This part carries the rear idler wheels of a rubber track and telescopes out of the track frame to tension the belt. Twenty a year.

Datum: the mouth and inner floor of the frame's tube, which is 42 mm high and 72 mm wide inside and rises outward at 35°.
- The idlers' axle boss, a 32 mm steel bar, crosses this part 20 mm above the floor. At mid-setting it is 46.6 mm outside the mouth, and it moves 25 mm each way.
- Two M8 bolts come up through the floor, 12.5 mm inside the mouth and 16 mm each side of the middle. They must be able to lock the part at any setting.
- A nut block 30 mm high and 50 mm wide stands still inside this part, over those bolts.
- An M10 jack screw in that block props the boss and takes the belt's inward push. A long key turns it from outside, through the boss and an 11 mm hole in the cap that closes this part's outer end.
- The belt's lugs pass round the axle; outside it, stay within 42 mm of its centre.
- The belt lifts the axle with 1.9 kN and pushes it inward with 2.7 kN.
- Mud and water.

A tube within a tube guides the idlers and leaves room inside for the nut block. A 70 × 40 × 4 section in S355 slides with 1 mm each side and 2 mm above, enough for paint and some dirt. Lying on the floor, it puts the axle on its own middle line.

It is sawn to 154 mm: 130 mm inward of the axle and 24 mm outward. At full extension 58 mm still sits in the frame. The outer corners come to 31 mm from the axle, clear of the lugs.

Two slots are milled in the floor, 8.4 mm wide with 50 mm between end centres, which is the whole travel. The bolts squeeze the floor between block and frame. At full extension the lift acts 84 mm from them: 160 Nm, about 20 MPa in the slotted section.

Holes of 32.2 mm through both sides take the boss, which is welded in. They are bored in one pass right across: the tube is only 32 mm high inside, so the cutter skims floor and roof by 0.1 mm to let the bar through.

The boss dams the tube. Without a drain, water that comes in by the cap's key hole stands up to 24 mm deep between boss and cap, as the jack screw's head closes the key's way through the boss. So an 8 mm drain goes through the floor, 8 mm outward of the axle, where it stays outside the mouth at every setting. It is drilled before the boss goes in, and leaves about 2 mm of water.

CAD program (build123d, mm):

```python
"""Tension slide. The two bolts that lock it pass through slots in its floor.

The part's origin is the middle of its inner end, not the brief's datum; z runs outward along it and x up from its floor.
The ramp is the frame's tube in which it slides.
"""

import math
from dataclasses import dataclass
from build123d import *

X = Vector(1, 0, 0)
Z = Vector(0, 0, 1)
SIDES = (1, -1)  # left, right
BASE = (Align.CENTER, Align.CENTER, Align.MIN)


def rising(angle):
    """The way rearward that rises at this angle."""
    return Vector(0, math.cos(math.radians(angle)), math.sin(math.radians(angle)))


BELT_BODY = 8
TREAD = 16
BELT_PITCH = 50.5
BELT_LINKS = 60
CORD = 4
LOADED_R = 62  # the tyres give under the taut belt
WHEEL_Z = TREAD + BELT_BODY + LOADED_R
FIRST_WHEEL, WHEEL_STEP, ROAD_WHEELS = 250, 305, 4
BEAM = (50, 80, 4, 8)
BEAM_Z, BEAM_Y, RAMP_ANGLES, FRONT_REACH = WHEEL_Z + 7, (212, 1206), (25, 35), 124
FRONT_KNEE, REAR_KNEE = (Vector(0, y, BEAM_Z) for y in BEAM_Y)
FRONT_RAMP_WAY, REAR_RAMP_WAY = rising(180 - RAMP_ANGLES[0]), rising(RAMP_ANGLES[1])
RAMP_UP = rising(RAMP_ANGLES[1] + 90)
SLIDE, SLIDE_REACH, TENSION_TRAVEL = (40, 70, 4, 8), (130, 24), (-25, 25)  # its section; its ends, below and above the idlers' axle
SLIDE_DROP = BEAM[0] / 2 - BEAM[2] - SLIDE[0] / 2  # it lies on the ramp's floor
SLIDE_DRAIN = (8, 8)  # diameter, and distance outward of the axle; the idlers' boss dams the slide's floor
BLOCK_REACH = 81.5
SLOT_WIDTH = 8.4
BLOCK_BOLTS = [(side * 16, 12) for side in SIDES]  # across and along the ramp, from the block's middle; abreast at the mouth, where the belt lifts the slide
BOSS_HOLE = 32.2
AXLE_Y, AXLE_Z = 900, 314
TEETH = 22
SPROCKET_R = TEETH * BELT_PITCH / (2 * math.pi) - CORD


def belt_wheels(reach):
    """The wheels that the belt wraps, as (centre, radius), with the rear idler so far up its ramp."""
    road = [Vector(0, FIRST_WHEEL + k * WHEEL_STEP, WHEEL_Z) for k in (0, ROAD_WHEELS - 1)]
    small = [FRONT_KNEE + FRONT_RAMP_WAY * FRONT_REACH, *road, REAR_KNEE + REAR_RAMP_WAY * reach - RAMP_UP * SLIDE_DROP]
    return [(Vector(0, AXLE_Y, AXLE_Z), SPROCKET_R), *((centre, LOADED_R) for centre in small)]


def belt_wraps(reach):
    """For each wheel: centre, radius, the angle at which the belt runs on, its wrap, and the straight that follows."""
    wheels = belt_wheels(reach)
    leaves, straights = [], []
    for (a, ra), (b, rb) in zip(wheels, wheels[1:] + wheels[:1]):
        gap = b - a
        leaves.append(math.degrees(math.atan2(gap.Z, gap.Y) - math.acos((ra - rb) / gap.length)))
        straights.append(math.sqrt(gap.length**2 - (ra - rb) ** 2))
    return [(*wheel, leaves[k - 1], (leaves[k] - leaves[k - 1]) % 360, straights[k]) for k, wheel in enumerate(wheels)]


def taut_reach():
    """How far up its ramp the rear idler stands when the belt is taut."""
    low, high = 80, 220
    while high - low > 1e-6:
        reach = (low + high) / 2
        length = sum(math.radians(wrap) * (r + CORD) + straight for _, r, _, wrap, straight in belt_wraps(reach))
        low, high = (reach, high) if length < BELT_LINKS * BELT_PITCH else (low, reach)
    return low


REAR_REACH = taut_reach()
WRAPS = belt_wraps(REAR_REACH)
REAR_IDLER = WRAPS[4][0]
BLOCK_AT = Plane(REAR_KNEE + REAR_RAMP_WAY * BLOCK_REACH - RAMP_UP * SLIDE_DROP, x_dir=RAMP_UP, z_dir=REAR_RAMP_WAY)  # on the slide's axis
BLOCK_BASE = SLIDE[2] - SLIDE[0] / 2
SLIDE_BOLTS = [BLOCK_AT.from_local_coords((BLOCK_BASE - SLIDE[2] - BEAM[2], across, along)) for across, along in BLOCK_BOLTS]  # under the ramp


@dataclass(frozen=True)
class Tube:
    """A sawn hollow section: its axis, the way of its depth, the normals of its end cuts, and its holes as (mouth, way in, diameter, depth)."""

    section: tuple
    start: Vector
    end: Vector
    deep: Vector
    cuts: tuple = (None, None)
    holes: tuple = ()

    @property
    def plane(self):
        way = (self.end - self.start).normalized()
        return Plane(self.start, x_dir=self.deep - way * self.deep.dot(way), z_dir=way)

    @property
    def length(self):
        return (self.end - self.start).length

    @property
    def own_cuts(self):
        normals = [Z if cut is None else own_way(self.plane, cut) for cut in self.cuts]
        return [n * math.copysign(1, n.Z) for n in normals]

    @property
    def own_holes(self):
        return own_holes(self.plane, self.holes)


def own_way(plane, way):
    return Vector(way.dot(plane.x_dir), way.dot(plane.y_dir), way.dot(plane.z_dir)).normalized()


def own_holes(plane, holes):
    return [(plane.to_local_coords(at), own_way(plane, way), d, depth) for at, way, d, depth in holes]


def axle_holes(axles, width=BEAM[1]):
    return [(axle + X * width / 2, -X, BOSS_HOLE, width) for axle in axles]


TENSION_SLIDE = Tube(SLIDE, REAR_IDLER - REAR_RAMP_WAY * SLIDE_REACH[0], REAR_IDLER + REAR_RAMP_WAY * SLIDE_REACH[1], Z, holes=[
    *axle_holes([REAR_IDLER], SLIDE[1]),
    (REAR_IDLER + REAR_RAMP_WAY * SLIDE_DRAIN[1] - RAMP_UP * (SLIDE[0] / 2), RAMP_UP, SLIDE_DRAIN[0], SLIDE[2])])
SLOTS = [tuple(TENSION_SLIDE.plane.to_local_coords(at))[1:] for at in SLIDE_BOLTS]  # their middles, across and along the slide
SLOT_LENGTH = TENSION_TRAVEL[1] - TENSION_TRAVEL[0]


def drill(holes):
    """Cuts holes (mouth, way in, diameter, depth) in the part being built."""
    for at, way, d, depth in holes:
        with Locations(Plane(at - way, z_dir=way)):
            Cylinder(d / 2, depth + 2, align=BASE, mode=Mode.SUBTRACT)


def sawn(tube):
    depth, width, wall, corner = tube.section
    with BuildPart() as part:
        with BuildSketch(Plane.XY.offset(-2 * depth)):
            RectangleRounded(depth, width, corner)
            RectangleRounded(depth - 2 * wall, width - 2 * wall, corner - wall, mode=Mode.SUBTRACT)
        extrude(amount=tube.length + 4 * depth)
        split(bisect_by=Plane((0, 0, 0), z_dir=tube.own_cuts[0]), keep=Keep.TOP)
        split(bisect_by=Plane((0, 0, tube.length), z_dir=tube.own_cuts[1]), keep=Keep.BOTTOM)
        drill(tube.own_holes)
    return part.part


with BuildPart() as part:
    add(sawn(TENSION_SLIDE))
    with BuildSketch(Plane.YZ):
        with Locations(*SLOTS):
            SlotCenterToCenter(SLOT_LENGTH, SLOT_WIDTH, rotation=90)
    extrude(amount=-SLIDE[0], mode=Mode.SUBTRACT)

result = part.part
```
